A butterfly valve's disc is held on its stem by two M4 screws. Their holes have 0.25 mm of play each way, but the disc may stand no more than 0.2 mm off its seat's axis, or its O-ring is squeezed unevenly. I want a third screw, midway between them, that centres the disc. It goes in first.

From the face under the screw's head, along its axis:
- 0 to 7.5 mm: the stem, reamed 4 mm H7. The head's seat is a spot face 7.5 mm across.
- 7.5 to 10.9 mm: a reamed 4 mm hole in the disc, full size for the first 2.8 mm.
- Beyond that: an M3 thread, usable to 14.9 mm, in a blind hole.

Stem and disc are 304 stainless. The M4 screws clamp the disc, so this one only locates it. It works at 1e-3 Pa, where trapped air would leak out for hours, and is tightened with a hex key through the pump's opening. One per valve, 20 a year.

To centre two parts, one accurate cylinder has to pass through both, so this is a shoulder screw. It is turned from 304 stainless, which needs no coating against rust; at 20 a year no heading tool would pay. Stem and disc are 304 too, and dry threads of the same stainless steel can seize, so thread and shoulder get a trace of PFPE vacuum grease.

The shoulder is 3.98 mm across, 0.02 mm loose in each reamed hole, far inside the 0.2 mm allowed. It is 10 mm long: 7.5 mm lie in the stem and 2.5 mm in the disc. It ends 0.3 mm before the disc's hole narrows, so the head always seats first.

An M3 thread follows, 4 mm long. About 3 mm of it engages, enough for a screw that only locates, and its tip stays clear of the thread's end.

The head is 6 mm across, inside the 7.5 mm spot face, and 2.5 mm high with a 2 mm hexagon socket. A 0.8 mm hole runs through the whole screw and lets the air out of the blind thread.

CAD program (CadQuery, mm):

```python
"""Centring screw."""

import math

import cadquery as cq

EDGE = 0.3
FIT_D = 4
FIT_L = 10
FIT_STUD = 4
FIT_HEAD = (6, 2.5)
FIT_PLAY = 0.02


def hex_prism(flats, top, depth):
    return (
        cq.Workplane("XY", origin=(0, 0, top))
        .polygon(6, flats / math.cos(math.pi / 6))
        .extrude(-depth)
    )


head, height = FIT_HEAD
screw = (
    cq.Workplane("XY")
    .circle(head / 2)
    .extrude(height)
    .faces("<Z")
    .workplane()
    .circle((FIT_D - FIT_PLAY) / 2)
    .extrude(FIT_L)
    .faces("<Z")
    .workplane()
    .circle(1.5)  # M3
    .extrude(FIT_STUD)
    .faces(">Z or <Z")
    .edges()
    .chamfer(EDGE)
    .cut(hex_prism(2, height, 1.5))
    .faces(">Z")
    .workplane()
    .hole(2 * 0.4)
)

result = screw
```
